- The leg between a quadcopter's body and its landing skid, leaning 18° from vertical.
- Its upper end stands in a slit clamp with a 16.03 mm bore, 19.5 mm deep. Its lower end is held in a split clamp for 13.5 mm.
- The floors of the two clamps are 174.1 mm apart.
- The skid's axis lies 11 mm beyond the lower floor. A drifting landing pushes there with 30 N, level and square to the skid.
- The leg should not sway visibly under that push, and each gram is taken from the flying time.
- A broken leg is replaced by the owner.
- 3,000 a year.

The clamps settle the outside diameter and length: 16 mm, ground to +0/-0.05, and 174.1 mm. Material and wall remain.

The worst section is at the upper clamp's mouth, 166 mm along the leg from the skid. There 30 N × cos 18° × 166 mm gives 4.7 N m. With a 1 mm wall the section modulus is 166 mm³, so the stress is 28 MPa, against 500 MPa for carbon-epoxy. At 50 GPa the leg bends by about 0.7 mm.

An aluminium tube of the same size would hold too, but it weighs about 22 g where carbon weighs 13 g. So I take roll-wrapped 16 × 14 mm carbon tube and saw it to length. It has no holes, because both ends are clamped, and a spare needs only a saw.

The model, in build123d:

```python
"""Leg tube."""

from math import cos, radians
from build123d import *

LOWER_Z = 191
TUBE_D, TUBE_WALL = 16, 1  # roll-wrapped carbon tube 16 x 14, ground to +0 -0.05
SPLAY = 18
FOAM_D = 19.5
TEE_FLOOR = 11
BRACKET_FLOOR = -5.5
SKID_Z = FOAM_D / 2
LEG_TOP = (LOWER_Z - SKID_Z) / cos(radians(SPLAY))
LEG_L = round(LEG_TOP + BRACKET_FLOOR - TEE_FLOOR, 1)
d = TUBE_D
length = LEG_L

with BuildPart() as piece:
    with BuildSketch():
        Circle(d / 2)
        Circle(d / 2 - TUBE_WALL, mode=Mode.SUBTRACT)
    extrude(amount=length)

result = piece.part
```
